Forty times a year we need the turning output of a robot joint, which passes up to 107 N m from a ring gear to the next link and shows its angle to a sensor at the joint's rear. With the gear's front face as zero and forward positive, in mm: the gear has a 51.1 bore, six M2.5 threads on a 63 circle from 0° and three 3 mm pin holes on a 63.6 circle from 30°; bearings of 10 bore end at -2 and begin at -66.5, and a 10 bore magnet ring 3 thick ends the shaft at -70. Links either slip over it with a 70 bore and twelve radial M2.5 screws at 3 (from 15°), or lie on its face at 6 with ten M4 screws and two 4 mm dowels on a 45 circle, 30° apart, dowels at 90° and 270°. Leads with plugs up to 4.5 across must pass through the middle.

Flange and shaft are turned in one piece, so the magnet runs true to the gear and no joint can slip between them. The shaft is 9.98 mm, to slide through both bearings. A 7.5 mm bore lets the plugs through one at a time and leaves a 1.2 mm wall, which carries hardly any torque. Its ends are countersunk for the leads.

The flange is 6 mm thick, with a 1 mm spigot in the gear. Six small screws should not carry 107 N m alone, so three spring pins help: even by themselves they would see 107 / (3 × 0.0318) = 1.1 kN each. They also take up scatter in drilled holes.

Both link patterns are on every flange, so one part serves both uses. The M4 holes and the dowel holes run right through to the gear's grease, so where a link slips over the flange, ten M4 x 4 set screws with thread locker must close the M4 holes, and the two dowels must be pressed in all the same to close theirs. 7075-T6 suits the short threads.

The part in build123d (millimetres):

```python
"""Large output flange. Forward is +z, and the gear's front face, the brief's zero, lies at z = 3.5."""

import math
from functools import cache
from typing import NamedTuple
from build123d import *

GAP = 0.5  # between two links
SCREW_ROW = 6  # radial screws, from the end of each link
REDUCER_FRONT, FLANGE_FACE = 3.5, 9.5
GEAR_SETS = {20: (51, 29), 17: (43, 26.5), 14: (36, 23.5)}  # pitch circle and length of the full-length, hat-shaped strain wave set of each size
FLANGE_PILOT = 1
HOUSING_FLANGE, HOUSING_FRONT, SEAL = 3, 1.5, 2  # thickness of the motor housing's flange, its wall before the windings and its seal
SEAL_GAP = 0.5  # between the seal and the front bearing's turning ring
WINDING = 2.5
SHOULDER_LONG = 4
SCREW_RELIEF = 6
HOUSING_WALL = 1.8
THIN_BEARING = 4
OUTPUT_SHAFT = 10
CABLE_BORE = 7.5  # the leads lie loose in the output shaft and twist along its whole length
CAM_KEY = 6
CHAMBER = 12
AXIAL_SCREWS = range(0, 360, 60)  # degrees
DOWEL, DOWEL_PRESS, DOWELS = 4, 0.03, (90, 270)  # they clock a pitch joint's link, and back up the friction of its screws; degrees
GEAR_PIN = 3
ENCODER_GAP = 0.5
SHAFT_TAIL = 8  # of the motor shaft, behind the rear housing's face
SLIP, CLOSE_FIT = 0.04, 0.02  # off a shaft that is pushed in or bonded; play of a pilot or of a bearing's loose ring


class Module:
    """One size of joint module. Ear: thread and radius of the link's screws, the link's web, its dowels' length, and the leads' height over the flange."""

    def __init__(self, name, d, gear, ratio, torque, peak, speed, stack, rotor, shaft, bearing, board, ear):
        self.name, self.gear, self.ratio, self.torque, self.peak, self.speed = name, gear, ratio, torque, peak, speed
        self.r, self.stack, self.rotor, self.shaft, self.bearing = d / 2, stack, rotor / 2, shaft / 2, (bearing + CLOSE_FIT) / 2
        self.board, self.brake = board / 2, d > 50
        self.kit = "Large" if self.brake else "Small"  # the two larger sizes share bearings, brakes, boards and covers
        self.tube, self.barrel, self.stator = self.r + 5, self.r + 4, self.r - 6
        self.body = self.stator + HOUSING_WALL
        self.teeth, self.reducer_back = GEAR_SETS[gear][0] / 2, REDUCER_FRONT - GEAR_SETS[gear][1]
        self.seat, self.wall = self.reducer_back - HOUSING_FLANGE, self.reducer_back - HOUSING_FRONT
        self.collar = SHOULDER_LONG - self.seat  # length of the thick ring that holds it
        self.bearing_front = self.wall + THIN_BEARING - 0.5  # front bearing and seal lie inside the flexspline
        self.seal_at = self.bearing_front + SEAL_GAP
        self.nose, self.stack_front = self.seal_at + SEAL + 1, self.wall - WINDING - 1
        self.stack_end, self.spacer = self.stack_front - stack, 6.5 if self.brake else 4
        self.rear = self.stack_end - self.spacer  # front face of the rear housing
        self.shaft_end, self.board_at = self.rear - SHAFT_TAIL, self.rear - CHAMBER
        self.encoders, self.cover = self.board_at + ENCODER_GAP, 5 if self.brake else 7
        self.key, self.key_at = (18, self.stack_end + 3) if self.brake else (CAM_KEY, self.stack_end + 6)
        self.housing_circle, self.flange_circle, self.gear_pin_circle = self.r - 2.2, self.r - 3.5, self.r - 3.2
        self.relief_circle = self.r - 0.2 - SCREW_RELIEF / 2
        self.link_screw, self.link_circle, self.web, self.dowel_long, self.cable_loop = ear
        self.link_screws = [a for a in range(0, 360, 30) if a not in DOWELS] if self.brake else AXIAL_SCREWS
        self.dowel_circle = self.link_circle if self.brake else self.link_circle - 2
        step = 30 if self.brake else 60  # degrees
        self.radial_screws, self.gear_pins = range(step // 2, 360, step), range(30 if self.brake else 15, 360, 120)
        self.board_circle, self.chamber = self.board - 2.8, self.board - 5
        self.lead, self.lead_at = (1.9, 21.7) if self.brake else (1.4, 15)  # a motor lead of 1 or 0.5 mm2, and where it passes the rear housing
        self.lead_pad = self.chamber - 2


LARGE = Module("Large", d=70, gear=20, ratio=100, torque=60, peak=107, speed=180, stack=18, rotor=40, shaft=20, bearing=27, board=54, ear=(4, 22.5, 6, 12, 13))
PITCH = {2: 0.4, 2.5: 0.45, 3: 0.5, 4: 0.7, 5: 0.8, 6: 1, 8: 1.25, 10: 1.5}
CLEAR = {2: 2.2, 2.5: 2.7, 3: 3.4, 4: 4.5, 5: 5.5, 6: 6.6}
Z = Vector(0, 0, 1)


class Drilled(NamedTuple):
    """A hole: its mouth, direction, diameter and the depth of that diameter."""

    at: tuple
    along: Vector
    d: float
    depth: float
    thread: float = 0
    thread_depth: float = 0
    sink: float = 0
    reamed: bool = False
    fine: float = 0


def tapped(at, along, m, depth, fine=0):
    """A metric thread of that depth, coarse or of a fine pitch, drilled three pitches deeper."""
    pitch = fine or PITCH[m]
    return Drilled(at, along, m - pitch, depth + 3 * pitch, m, depth, fine=fine)


def polar(r, angle, z=0):
    return Vector(r * math.cos(math.radians(angle)), r * math.sin(math.radians(angle)), z)


def outline(points, plane=Plane.XY):
    """A sketch through corners (x, y) or (x, y, radius)."""
    with BuildSketch(plane) as sketch:
        with BuildLine():
            Polyline(*[p[:2] for p in points], close=True)
        make_face()
        for x, y, radius in (p for p in points if len(p) == 3):
            fillet(sketch.vertices().sort_by_distance((x, y, 0))[0], radius)
    return sketch.sketch


def turned(points, mode=Mode.ADD):
    """Revolves corners (radius, z) about z."""
    revolve(outline(points, Plane.XZ), Axis.Z, mode=mode)


@cache
def hole_shape(d, depth, thread, thread_depth, sink):
    mouth = sink / 2 + 0.5 if sink else max(d, thread) / 2
    steps = [(d / 2, (sink - d) / 2)] if sink else [(mouth, thread_depth), (d / 2, thread_depth)] if thread else []
    with BuildPart() as hole:
        turned([(0, -0.5), (mouth, -0.5), *steps, (d / 2, depth), (0, depth + 0.3 * d)])
    return hole.part


def drill(holes):
    add([Plane(h.at, z_dir=h.along).location * hole_shape(*h[2:7]) for h in holes], mode=Mode.SUBTRACT)


SHAFT_NOSE = REDUCER_FRONT - FLANGE_PILOT - 1


def output_outside(m):
    """From the rear: the shaft, which slides through both bearings, their shoulder, the pilot and the flange."""
    r, shaft = m.r - SLIP / 2, (OUTPUT_SHAFT - CLOSE_FIT) / 2
    pilot, back = m.teeth + 0.05 - CLOSE_FIT / 2, REDUCER_FRONT - FLANGE_PILOT
    return [(shaft - 0.3, m.encoders), (shaft, m.encoders + 0.5), (shaft, SHAFT_NOSE + 0.3), (shaft + 0.8, SHAFT_NOSE + 0.3), (shaft + 0.8, back),
            (pilot - 0.3, back), (pilot, back + 0.3), (pilot, REDUCER_FRONT), (r, REDUCER_FRONT), (r, FLANGE_FACE - 0.5), (r - 0.5, FLANGE_FACE)]


def output_holes(m):
    holes = [Drilled(polar(m.flange_circle, a, FLANGE_FACE), -Z, CLEAR[2.5], 7, sink=5.7) for a in AXIAL_SCREWS]
    holes += [tapped(polar(m.link_circle, a, FLANGE_FACE), -Z, m.link_screw, 8.5) for a in m.link_screws]
    holes += [tapped(polar(m.r, a, GAP + SCREW_ROW), polar(-1, a), 2.5, 6) for a in m.radial_screws]
    holes += [Drilled(polar(m.dowel_circle, a, FLANGE_FACE), -Z, DOWEL - DOWEL_PRESS, 8, reamed=True) for a in DOWELS]
    holes += [Drilled(polar(m.gear_pin_circle, a, FLANGE_FACE), -Z, GEAR_PIN, 7) for a in m.gear_pins]
    return holes + [Drilled((0, 0, z), way, CABLE_BORE, (FLANGE_FACE - m.encoders) / 2 + 0.5, sink=CABLE_BORE + 1) for z, way in ((FLANGE_FACE, -Z), (m.encoders, Z))]


m = LARGE

with BuildPart() as flange:
    turned([(0, m.encoders), *output_outside(m), (0, FLANGE_FACE)])
    drill(output_holes(m))

result = flange.part
```
